Two ball bearings, 70 × 90 × 10, sit 14 mm apart in a wheel. This ring keeps their inner rings apart. The inner rings are 76 mm in outside diameter; outside that come the seals, which must not be touched.

Another spacer, already in the wheel, separates the outer rings. It has an 84 mm bore, is 14 mm long, and can lie 0.09 mm off the axis. It turns; your ring stands still.

The awkward moment is fitting. The wheel, with bearings and both spacers inside, is pushed by hand onto a 69.98 mm spindle with a 1 mm chamfer. Until then nothing holds your ring, and it must not drop so far that the spindle catches on it. In service it carries up to 1,070 N along the axle. Sealed, dry space; 120 a year.

A plain ring between the inner rings would do in service, but it could drop several millimetres before the spindle arrives. So this one has a collar of 83 mm diameter and 8 mm width that lies inside the other spacer. It can then sink only 0.5 mm, and with the other spacer's 0.09 mm it stays within 0.6 mm of the axis. The spindle's chamfer and 0.8 mm chamfers in the ring's bore pick it up from there.

The collar is set back 3 mm from each end. The end faces are 76 mm in diameter and meet only the inner rings, so the seals stay free. With the spindle in place, the collar runs clear of the turning spacer.

The bore is 70.2 mm, a free fit. The 1,070 N press on 416 mm² of end face inside the chamfers, or 2.6 MPa, so mild steel tube is enough: turned, parted off and faced to 14 mm.

CAD program (CadQuery, mm):

```python
"""Inner spacer."""

import cadquery as cq

LEAD_IN = 0.5
HUB_BEARING, BEARING_GAP = (70, 90, 10), 14  # ball bearing 61814
SPACER_COLLAR, SPACER_PLAY = 8, 1  # the inner spacer's collar lies in the outer spacer, which holds it within 0.6 of the axis until the spindle comes
SPINDLE_SHOULDER = 75
RIM_LIP = 85

SPACER_BORE, SPACER_D, COLLAR_D, COLLAR_IN = HUB_BEARING[0] + 0.2, SPINDLE_SHOULDER + 1, RIM_LIP - 1 - SPACER_PLAY, (BEARING_GAP - SPACER_COLLAR) / 2

collar = (
    cq.Workplane("XY", origin=(0, 0, COLLAR_IN))
    .circle(COLLAR_D / 2)
    .extrude(SPACER_COLLAR)
    .edges("%CIRCLE")
    .chamfer(LEAD_IN)
)

spacer = (
    cq.Workplane("XY")
    .circle(SPACER_D / 2)
    .extrude(BEARING_GAP)
    .edges("%CIRCLE")
    .chamfer(0.3)
    .union(collar)
    .faces(">Z")
    .workplane()
    .hole(SPACER_BORE)
    .edges("%CIRCLE")
    .edges(cq.selectors.RadiusNthSelector(0))
    .chamfer(0.8)
)

result = spacer
```
